Please design the right side wall of a 450 mm deep rack case, 300 a year, for indoor air. It ties the frame together and lets air in to the amplifier behind it. Datum: y from the case's rear, z from its underside, depth inwards from the wall's outer face.

- End walls behind it: M3 at y 10 and 440, z 29.5 and 119.5. Floor flange: M3 at y 45, 165, 285, 405, z 16.5.
- Top and bottom covers, 1.5 mm thick, outer faces at z 0 and 149: M3 screws 10 mm in, at y 30, 160, 290, 420.
- Slide rail outside, carrying 150 N: M4 at z 78, y 22, 142, 262, 382.
- Rack ear, flat on the wall over y 410 to 450: M4 at y 422, z 29.5, 74.5, 119.5.
- Air: at least 25 cm² within y 115 to 395, z 95 to 140, no hole over 5 mm.
- A screwdriver must reach screws from below, 11 mm in, at y 125 and 385.

The wall has to take screws from outside, above and below, so I fold it as a channel from 1.5 mm steel, punched and zinc-plated. It is 146 mm high, which leaves 1.5 mm for each cover, and its 16 mm lips turn inwards under them.

Each lip has four drawn collars tapped M3. A collar adds 1.3 mm to the sheet, so the thread is 2.8 mm long and no nut is needed where nobody can reach. The eight frame screws are countersunk because the ear lies flat over two of them. Seven 5.4 mm holes take pressed-in M4 nuts for rail and ear.

The air inlet is a staggered field of 186 holes of 4.5 mm, centred at y 255, z 117. That is 186 × 15.9 mm² = 29.6 cm². It stays above the rail's screws and behind the ear.

Two 10 x 10 mm notches in the lower lip let the screwdriver past.

CAD program (CadQuery, mm):

```python
"""Right side, as seen from the case's rear. x runs from the middle of the case, so the wall's outer face lies at x = 215."""

import cadquery as cq

T = 1.5
BEND, LIP, INSET = 2 * T, 16, 10  # from a corner to the end of its bend, its flange and its screws
COLLAR = 1.3  # a collar gives 2.8 of M3 thread, more than a nut: the screw breaks first
COUNTERSINK = 6.3
SUNK_HOLE = 4.1
CLINCH_D = 5.4
WIDTH, HEIGHT = 430, 149
DEPTH = 450
SIDE_X = WIDTH / 2
MID_Z = HEIGHT / 2
VENT_D = 4.5
VENT_PITCH = 10
VENT_ROWS = 4
RAIL_Y = 2
RAIL_Z = 67
RAIL_L, RAIL_HOLE_Z, RAIL_PITCH = 400, 11, 120
EAR_HOLE_Y = 28
WALL_SCREW_PITCH = 45
SIDE_VENT_Y, SIDE_VENT_Z, SIDE_VENT_COLUMNS = 255, 117, 27
FLOOR_Z = 8
SINK_X, SINK_Y = 135, 255
SINK_W = 146
SINK_WALL = 8
SINK_FOOT_PITCH = 260

# (y, z) on the outer face
END_SPOTS = [(y, MID_Z + k * WALL_SCREW_PITCH) for y in (INSET, DEPTH - INSET) for k in (-1, 1)]
FLOOR_SPOTS = [(y, FLOOR_Z - T + INSET) for y in (45, 165, 285, 405)]
RAIL_HOLES = [(RAIL_Y + RAIL_L / 2 + (k - 1.5) * RAIL_PITCH, RAIL_Z + RAIL_HOLE_Z) for k in range(4)]
EAR_HOLES = [(DEPTH - EAR_HOLE_Y, MID_Z + k * WALL_SCREW_PITCH) for k in (-1, 0, 1)]

# (x, y) on the lips
COVER_SCREWS = [(SIDE_X - INSET, DEPTH / 2 + (k - 1.5) * 130) for k in range(4)]
SINK_SCREWS = [(SINK_X + (SINK_W - SINK_WALL) / 2, SINK_Y + k * SINK_FOOT_PITCH / 2) for k in (-1, 1)]

# The web with a right-angle bend and a lip at each end
low, high = T, HEIGHT - T
lip_x = SIDE_X - LIP
bend_x = SIDE_X - BEND
side = (
    cq.Workplane("XZ")
    .moveTo(lip_x, low)
    .lineTo(bend_x, low)
    .tangentArcPoint((SIDE_X, low + BEND), relative=False)
    .lineTo(SIDE_X, high - BEND)
    .tangentArcPoint((bend_x, high), relative=False)
    .lineTo(lip_x, high)
    .lineTo(lip_x, high - T)
    .lineTo(bend_x, high - T)
    .tangentArcPoint((SIDE_X - T, high - BEND), relative=False)
    .lineTo(SIDE_X - T, low + BEND)
    .tangentArcPoint((bend_x, low + T), relative=False)
    .lineTo(lip_x, low + T)
    .close()
    .extrude(-DEPTH)
)

# Countersunk screws and clinch nuts
outer = cq.Workplane("YZ", origin=(SIDE_X, 0, 0))
side = side.copyWorkplane(outer).pushPoints(END_SPOTS + FLOOR_SPOTS).cskHole(SUNK_HOLE, COUNTERSINK, 90)
side = side.copyWorkplane(outer).pushPoints(RAIL_HOLES + EAR_HOLES).hole(CLINCH_D)

# Drawn collars, tapped M3, for the cover screws
for z, height in ((low + T, COLLAR), (high - T, -COLLAR)):
    side = side.union(
        cq.Workplane("XY", origin=(0, 0, z)).pushPoints(COVER_SCREWS).circle((3 + T) / 2).extrude(height)
    )
side = side.copyWorkplane(cq.Workplane("XY", origin=(0, 0, HEIGHT))).pushPoints(COVER_SCREWS).hole(3)

# way for a driver past the lower lip
side = side.cut(cq.Workplane("XY").pushPoints(SINK_SCREWS).rect(INSET, INSET).extrude(FLOOR_Z - T))

# Vents in staggered rows
vent_plane = cq.Workplane("YZ", origin=(SIDE_X, SIDE_VENT_Y, SIDE_VENT_Z))
for n in (0, 1):
    side = (
        side.copyWorkplane(vent_plane)
        .rarray(VENT_PITCH, VENT_PITCH, SIDE_VENT_COLUMNS - n, VENT_ROWS - n)
        .hole(VENT_D)
    )

result = side
```
